An optical base plate is held at its front end only, and feeders shake it at 50 to 120 Hz. One tie on each side must steady its rear edge against the housing, up, down and sideways, without pushing it along its length.

Datum: the housing's centre, x outward, y up; mm.
- Base plate's edge: M2.5 threads at x 38 and 46, y -19.5.
- Housing step, nominally in the same plane: M3 threads at x 67.2, y ±3.5.
- The housing wall begins at x 70.5. A rib occupies x above 60, y -21.5 to -13.5.
- The base is aligned first. The tie must accept it where it lies, a few tenths off in any direction.
- It also carries the earth connection between base and housing, which are both anodised.
- 800 a year, two per unit, left and right.

The tie has to be stiff in one plane and soft across it, which is what a flat strip does. I cut it from 0.3 mm 304 stainless. The arm is at least 11 mm wide, so in bending it is about (11 / 0.3)² = 1,340 times stiffer in its plane than across it. The free arm is only 20 to 27 mm long, and shear brings that down to about 700 to 900 times, which is still plenty. In its plane each tie has at least 2,600 N/mm: even a full kilogram on the two would ring at about 360 Hz, three times the feeders' 120. Bare stainless also needs no coating masked for the earth connection. The anodised faces of base and housing insulate, so the current passes through the screws. I ask the designers of base and housing to keep the four M2.5 and four M3 threads bare metal, masked or tapped after anodising.

The arm slopes from the base up to the housing step and passes above the rib. Its outer edge stops at x = 70, 0.5 mm from the wall.

The M3 holes are 3.8 mm and the M2.5 holes 2.9 mm. The tie can shift 0.4 mm on the housing, which leaves 0.1 mm to the wall, and the base 0.2 mm on the tie. Together that accepts a base 0.6 mm off, up, down or sideways, and the screws hold it where it was aligned.

Lengthwise the holes give nothing, so the tie itself has to bend, and that sets its thickness. At 0.3 mm off, a 1 mm tie would push the base with 193,000 × 11 × 1³ × 0.3 / L³, which is 32 to 80 N for L = 27 to 20 mm. The stress, 3 × 193,000 × 1 × 0.3 / L², would be 240 to 430 MPa, and annealed 304 yields at about 205. The force goes with the cube of the thickness and the stress with the thickness itself, so the 0.3 mm tie pushes with only 1 to 2 N, at 70 to 130 MPa. It would yield at about 0.47 mm off, and needs no shims.

The part is flat and has no countersinks, so it is simply turned over for the other side. Laser cutting needs no tool.

The part in CadQuery (millimetres):

```python
"""Bed stay. The right one, with its origin in the middle of the housing; turned over, it is the left one."""

import cadquery as cq

CLEAR = {2.5: 2.9, 3: 3.4, 4: 4.5, 5: 5.5}
HEIGHT = 60
MID = HEIGHT / 2
BED_T = 5
BED_TOP = 13
STAY_T = 0.3  # thin enough to give lengthwise without yielding
STAY_HOLE = 3.8
STAY_R = 2
STAY_BED_X, STAY_EDGE, STAY_SCREW, STAY_END = (38, 46), 4, (67.2, 3.5), 70
SIDES = (-1, 1)
BED_V = BED_TOP - BED_T / 2 - MID
STAY_BED_SCREWS = [(x, BED_V) for x in STAY_BED_X]
STAY_SHELL_SCREWS = [(STAY_SCREW[0], s * STAY_SCREW[1]) for s in SIDES]
STAY_OUTLINE = [
    (STAY_BED_X[0] - STAY_EDGE, BED_V - STAY_EDGE), (STAY_BED_X[1] + STAY_EDGE, BED_V - STAY_EDGE), (STAY_SCREW[0] - STAY_EDGE, -STAY_SCREW[1] - STAY_EDGE),
    (STAY_END, -STAY_SCREW[1] - STAY_EDGE), (STAY_END, STAY_SCREW[1] + STAY_EDGE), (STAY_SCREW[0] - STAY_EDGE, STAY_SCREW[1] + STAY_EDGE),
    (STAY_BED_X[0], BED_V + STAY_EDGE), (STAY_BED_X[0] - STAY_EDGE, BED_V + STAY_EDGE)]

stay = (
    cq.Workplane("XY")
    .polyline(STAY_OUTLINE).close()
    .extrude(STAY_T)
    .edges("|Z").fillet(STAY_R)
    .faces(">Z").workplane(origin=(0, 0, 0))
    .pushPoints(STAY_BED_SCREWS).hole(CLEAR[2.5])
    .faces(">Z").workplane(origin=(0, 0, 0))
    .pushPoints(STAY_SHELL_SCREWS).hole(STAY_HOLE)
)

result = stay
```
